Each battery pack has two sockets for a link lead, so 6,000 housings a year, holding contacts at up to 83 V out of reach of a 12 mm finger. From the outer face of the pack's 1.2 mm wall, the plug's three noses need cavities of 8 by 9.8 mm at the mouth, 27 mm deep and centred at (-4.5, 5.4), (-4.5, -5.4) and (4.5, 0); 3.6 mm pins at (-4.5, ±4.2) and (4.5, 0) end level with that face, the lower left earth pin 3 mm further out, and each latches through a 3 mm floor by a 4.05 mm neck, with a 12 mm long, 6 mm thick crimp barrel behind. M3 nuts sit in the wall at (5.7, ±11.2), and plugging takes 60 N either way.

Glass-filled PBT of a flame-retardant grade suits live parts and keeps thin walls stiff. It is injection moulded, parted behind the flange, with 0.5 degrees of draft on body and cavities.

The 2 mm flange lies outside the wall, so pushing a plug in presses it on steel. Pulling loads the two screws with about 60 N each, because the plug's centre lies 7 mm to one side of them and the flange pries on its far edge. Two small slots pierce the flange on the left.

The shroud stands 17 mm out, which puts the power pins 17 mm deep and the earth pin 14 mm, in cavities too narrow for the finger. The third cavity's offset keys the plug. Walls are about 1 mm at the mouth, with a small lead-in chamfer.

Behind the 3 mm floor, pockets enclose the barrels and run 6 mm further, over the leads' insulation. The contact holes are 4.2 mm.

The model, in CadQuery:

```python
"""Port housing."""

import cadquery as cq

M3_CLEAR = 3.4
PORT_FLANGE_T, SHROUD_H, SHROUD_WALL, SHROUD_R, PORT_DRAFT, PORT_PLAY = 2, 17, 1.15, 1.5, 0.5, 0.25
PORT_OUTLINE = [(-13, -12.4, 2), (0.6, -12.4, 1), (0.6, -16, 1.5), (13, -16, 5.5), (13, 12.4, 0.8),
                (9.2, 12.4, 1), (9.9, 16, 1), (0.6, 16, 1.2), (0.6, 12.4, 2), (-13, 12.4, 2)]  # x, y, radius
PORT_SCREWS = [(5.7, 11.2), (5.7, -11.2)]
PORT_SLOT, PORT_SLOTS = (1.2, 3), [(-10.6, 4.5), (-10.6, -4.5)]
CAVITY, CAVITIES = (8, 9.8), [(-4.5, 5.4), (-4.5, -5.4), (4.5, 0)]
CAVITY_R, PORT_BLEND, PORT_LEAD_IN = 0.7, 0.3, 0.25
POLES = {"plus": (-4.5, 4.2), "earth": (-4.5, -4.2), "minus": (4.5, 0)}
PIN_L = 10
PORT_FLOOR = 3
BARREL_L = 12
CONTACT_HOLE = 4.2
JACKET_L = 6
CONTACT_L = PIN_L + PORT_FLOOR + BARREL_L


def shroud_outline(margin):
    """The three cavities of a port, with a margin round them."""
    return (
        cq.Sketch()
        .push(CAVITIES)
        .rect(CAVITY[0] + 2 * margin, CAVITY[1] + 2 * margin)
        .reset()
        .clean()
        .vertices()
        .fillet(SHROUD_R)
        .reset()
    )


def pocket(width, height, depth):
    """A drafted pocket with rounded corners, from its mouth at the origin."""
    mouth = cq.Sketch().rect(width, height).vertices().fillet(CAVITY_R).reset()
    return cq.Workplane("XY").placeSketch(mouth).extrude(depth, taper=PORT_DRAFT)


body_l = CONTACT_L + JACKET_L

flange = cq.Face.makeFromWires(cq.Wire.makePolygon([cq.Vector(x, y, 0) for x, y, _ in PORT_OUTLINE], close=True))
for x, y, radius in PORT_OUTLINE:
    corner = min(flange.Vertices(), key=lambda v: (v.Center() - cq.Vector(x, y, 0)).Length)
    flange = flange.fillet2D(radius, [corner])

port = (
    cq.Workplane("XY")
    .add(flange.outerWire())
    .toPending()
    .pushPoints(PORT_SCREWS)
    .circle(M3_CLEAR / 2)
    .pushPoints(PORT_SLOTS)
    .rect(*PORT_SLOT)
    .extrude(PORT_FLANGE_T)
)
for length in (SHROUD_H, -body_l):
    port = port.union(
        cq.Workplane("XY").placeSketch(shroud_outline(SHROUD_WALL)).extrude(length, taper=PORT_DRAFT)
    )
flange_top = port.faces("+Z").faces("<Z").val()
shroud_foot = max(flange_top.innerWires(), key=lambda w: w.Length())
port = port.newObject(shroud_foot.Edges()).fillet(PORT_BLEND)

# Cavities for the plug, and pockets round the crimp barrels
plug_cavity = pocket(*CAVITY, -SHROUD_H - PIN_L)
barrel_pocket = pocket(CAVITY[0] - PORT_PLAY, CAVITY[1] - PORT_PLAY, BARREL_L + JACKET_L)
for x, y in CAVITIES:
    port = port.cut(plug_cavity.translate((x, y, SHROUD_H)))
    port = port.cut(barrel_pocket.translate((x, y, -body_l)))
port = port.edges(
    cq.selectors.BoxSelector((-20, -20, -PIN_L - PORT_FLOOR - 0.01), (20, 20, -PIN_L + 0.01))
).fillet(PORT_BLEND)
mouths = port.faces(">Z").val().innerWires()
port = port.newObject([edge for wire in mouths for edge in wire.Edges()]).chamfer(PORT_LEAD_IN)
port = (
    port.faces(">Z")
    .workplane(origin=(0, 0, 0))
    .pushPoints(list(POLES.values()))
    .hole(CONTACT_HOLE)
)

result = port
```
